Design the link between elbow and wrist of a small robot arm, 20 a year. Measure along it from the elbow's face, z = 0.

The elbow offers a 28 mm spigot, 14 mm long, on a face 48 mm wide, with four M4 threads round it at z = 7. The wrist drive's housing starts at z = 115. It is 54 mm outside, with a 40 mm socket 12.5 mm deep. A circuit board on the socket's floor needs 4 mm of that, and a cable plug stands on its middle. Four M3 screws come in radially at z = 119.25.

A 3 mm cable runs through from the elbow. A second one leaves on top at z = 108, through an 11 mm rubber bush. A small bracket needs two M3 threads on top at z = 42 and 84.

If the arm hits something, the elbow can load this link with 37 N m. Weight here costs payload.

A tube suits this best: it is light, stiff both ways, and the cable runs inside. It is turned from 6061, because the sockets at both ends must line up.

The elbow end is 48 mm across, with a 28 mm bore 15 mm deep and four countersunk holes for the M4 screws. The middle narrows to 34 mm outside and 26 mm inside. That 4 mm wall still gives the bracket's two M3 threads enough metal. Its section modulus is 2,540 mm³, so the full 37 N m makes 15 N/mm². Thread length, not strength, sets the wall.

At the far end it flares to 54 mm to meet the wrist housing, and ends in a 39.96 mm spigot. The spigot is 8.5 mm long, which leaves the board its 4 mm. Its bore opens to 32 mm so the plug passes. The cable hole sits in the flare at z = 108.

The model, in build123d:

```python
"""Forearm."""

import math
from collections import namedtuple
from functools import cache
from build123d import *

FORE_L = 251
FORE_OFFSET = 22
WRIST_L = 91
FORK_BACK = 42
FLANGE_T = 5
FOREARM_ROOT, FOREARM_WAIST, FOREARM_BORE, POD_ALONG = 48, 34, 26, (42, 84)
Motor = namedtuple("Motor", "od stack length gap_d gap bore slots poles")
Drive = namedtuple("Drive", "od motor body sunk out_d out_pcd out_m pilot screws ratio")  # sunk: the diameter of a reducer that has no flange
Neck = namedtuple("Neck", "face half offset spigot length screw")
SMALL = Drive(54, Motor(40, 8, 15, 25.5, 0.4, 17, 12, 14), 12, 0, 34, 24, 3, 12, 4, 36)
GEAR_OUT = 6
POCKET_D = 40
SOCKET = 8.5
WRIST_LEAD = 2.5
SPIGOT_BORE = 32
ELBOW_NECK = Neck(36, 24, -FORE_OFFSET, 28, 14, 4)
WRIST_NECK = Neck(28, 23, 0, POCKET_D, SOCKET, 3)
PITCH = {2: 0.4, 3: 0.5, 4: 0.7, 5: 0.8, 6: 1, 8: 1.25}
CLEAR = {2: 2.4, 3: 3.4, 4: 4.5, 5: 5.5, 6: 6.6, 8: 9}
DOWN = (Align.CENTER, Align.CENTER, Align.MAX)
CUT = Mode.SUBTRACT
Y = Vector(0, 1, 0)
Z = Vector(0, 0, 1)


def sin(degrees):
    return math.sin(math.radians(degrees))


def cos(degrees):
    return math.cos(math.radians(degrees))


def seat(point, way=Z, x=None):
    """A place whose z points out of a face."""
    return Plane(origin=point, z_dir=way, x_dir=x).location


def round_about(d, count, z, start=45):
    """Seats that look outward from a cylinder about z."""
    return [seat((d / 2 * cos(a), d / 2 * sin(a), z), (cos(a), sin(a), 0), Z) for a in (start + 360 * k / count for k in range(count))]


def drilled(d, depth):
    Cylinder(d / 2, depth, align=DOWN, mode=CUT)


def tapped(m, depth, blind=True):
    drilled(m, depth)
    if blind:
        drilled(m - PITCH[m], depth + 2 * PITCH[m])


def countersunk(m, depth):
    drilled(CLEAR[m], depth)
    Cone(m / 2, 1.12 * m, 0.62 * m, align=DOWN, mode=CUT)


def outline(*corners, plane=Plane.XZ):
    """A closed sketch through (a, b) corners; a third figure chamfers that corner, or rounds it if negative."""
    with BuildSketch() as flat:
        Polygon(*[c[:2] for c in corners], align=None)
        for a, b, size in (c for c in corners if len(c) == 3):
            corner = flat.vertices().sort_by_distance((a, b, 0))[0]
            chamfer(corner, size) if size > 0 else fillet(corner, -size)
    return plane * flat.sketch


ROLL_S = FORE_L - FORK_BACK - GEAR_OUT  # the roll housing's face, from the elbow
WRIST_HOUSING_L = WRIST_L - FLANGE_T - GEAR_OUT - WRIST_NECK.face
FOREARM_L = ROLL_S - WRIST_HOUSING_L - ELBOW_NECK.face
FOREARM_LEAD, LEAD_LINER = FOREARM_L - 7, (11, WRIST_LEAD, 11)  # the bus plug passes the hole, and a slit bush closes it


@cache
def make_forearm():
    """Along z from the elbow's neck; y is up."""
    root, waist, end, socket_r, peg = FOREARM_ROOT / 2, FOREARM_WAIST / 2, SMALL.od / 2, ELBOW_NECK.spigot / 2, POCKET_D / 2 - 0.02
    with BuildPart() as arm:
        revolve(outline((socket_r, 0, 0.5), (root, 0, 0.5), (root, 13, -20), (waist, 36, -30), (waist, FOREARM_L - 22, -12), (end, FOREARM_L - 8, -3), (end, FOREARM_L, 0.3), (peg, FOREARM_L), (peg, FOREARM_L + SOCKET, 0.5),
                        (SPIGOT_BORE / 2, FOREARM_L + SOCKET, 0.3), (SPIGOT_BORE / 2, FOREARM_L - 12), (FOREARM_BORE / 2, FOREARM_L - 18), (FOREARM_BORE / 2, ELBOW_NECK.length + 1), (socket_r, ELBOW_NECK.length + 1)), Axis.Z)
        with Locations(round_about(FOREARM_ROOT, 4, ELBOW_NECK.length / 2)):
            countersunk(4, root - socket_r + 1)
        with Locations(round_about(POCKET_D, 4, FOREARM_L + SOCKET / 2)):
            tapped(3, 5, blind=False)
        with Locations([seat((0, waist, z), Y) for z in POD_ALONG]):
            tapped(3, 5, blind=False)
        with Locations(seat((0, end, FOREARM_LEAD), Y)):
            drilled(LEAD_LINER[0], end - 12)
    return arm.part


result = make_forearm()
```
